A spray bar hangs under a carriage on two vertical members. Design that member; left and right must be identical.

Heights are from the bar's top face. The bar is a 40 x 40 slotted profile, drilled through so that an M8 x 60 screw can come up from below. The carriage's tool plate ends 1 mm short of the member's inner face; a corner bracket there needs an M8 fixing at 100 mm. A manifold block hangs on the front face with two M6 screws at 51 and 81 mm. On the right, a 40 mm wide valve distributor is strapped to the inner face from 131 to 288 mm. Sites will want to shift these items or add their own.

It carries about 80 N, plus knocks on the bar. There is room up to 370 mm. Outdoors, with coating mist. 60 a year.

Fixings on two faces now, and others later, call for slots rather than drilled holes. So I use the same 40 x 40 slotted profile as the bar: slot nuts take the bracket and the manifold at any height, and the faces line up.

At 315 mm it stands 27 mm above the distributor, so both cable ties have the full profile behind them. Only the right one needs that length, but a single part is simpler than two.

The lower end takes the bar's screw. Of its 60 mm, 40 pass through the bar and 20 enter the profile's core, which I tap M8 to 26 mm. For 80 N this is ample; the long thread is there for knocks, as aluminium threads strip first. The work is a square saw cut, one thread and anodising.

The model, in build123d:

```python
"""Upright."""

from build123d import *

CORE = {3: 2.5, 4: 3.3, 5: 4.2, 6: 5, 8: 6.8, 10: 8.5}
GRID, SLOT_W, SLOT_LIP, SLOT_ROOM, SLOT_DEEP, SLOT_FLANK, PROFILE_R, PROFILE_WALL = 40, 8.2, 4.5, 20, 12.2, 3.7, 4, 2
HALF = GRID / 2
HEAVY_WALL = 9  # only for the heavy profile of two cells, with solid corners; not used here
CHAMBER_W = 16
UPRIGHT_L = 315
DOWN = (Align.CENTER, Align.CENTER, Align.MAX)
Z = Vector(0, 0, 1)


def drill(points, out, d, depth):
    """Holes into the face that looks toward out."""
    with Locations(*[Plane(Vector(p), z_dir=out) for p in points]):
        Cylinder(d / 2, depth, align=DOWN, mode=Mode.SUBTRACT)


def outline(*points, plane=Plane.XY):
    with BuildSketch(plane) as sketch:
        with BuildLine():
            Polyline(*points, close=True)
        make_face()
    return sketch.sketch


def profile_section(cells, heavy=False):
    """Slotted profile of one or two 40 mm cells, side by side along x."""
    centres = [GRID * (k - (cells - 1) / 2) for k in range(cells)]
    floor, corner = HALF - SLOT_DEEP, HALF - SLOT_ROOM / 2 - 2 * PROFILE_WALL
    flank = [(SLOT_W / 2, HALF), (SLOT_W / 2, HALF - SLOT_LIP), (SLOT_ROOM / 2, HALF - SLOT_LIP), (SLOT_ROOM / 2, floor + SLOT_FLANK), (SLOT_ROOM / 2 - SLOT_FLANK, floor)]
    slot = outline(*flank, *[(-x, y) for x, y in reversed(flank)])
    with BuildSketch() as section:
        RectangleRounded(cells * GRID, GRID, PROFILE_R)
        with Locations(*[Location((x, 0), turn) for x in centres for turn in (0, 180)], Location((centres[0], 0), 90), Location((centres[-1], 0), -90)):
            add(slot, mode=Mode.SUBTRACT)
        with Locations(*[(x, 0) for x in centres]):
            Circle(CORE[8] / 2, mode=Mode.SUBTRACT)
        if not heavy:
            with GridLocations(cells * GRID - corner - 2 * PROFILE_WALL, GRID - corner - 2 * PROFILE_WALL, 2, 2):
                RectangleRounded(corner, corner, PROFILE_R - PROFILE_WALL, mode=Mode.SUBTRACT)
        if cells == 2:
            wall, top = CHAMBER_W / 2, HALF - (HEAVY_WALL if heavy else PROFILE_WALL)
            side = [(wall, top), (wall, 10.5), (13, 5.5), (13, -5.5), (wall, -10.5), (wall, -top)]
            Polygon(*side, *[(-x, y) for x, y in reversed(side)], align=None, mode=Mode.SUBTRACT)
    return section.sketch


CORE_THREAD = 26  # depth of the M8 threads in the cores of profiles

with BuildPart() as upright:
    extrude(profile_section(1), UPRIGHT_L, dir=Z)
    drill([(0, 0, 0)], -Z, 8, CORE_THREAD)

result = upright.part
```
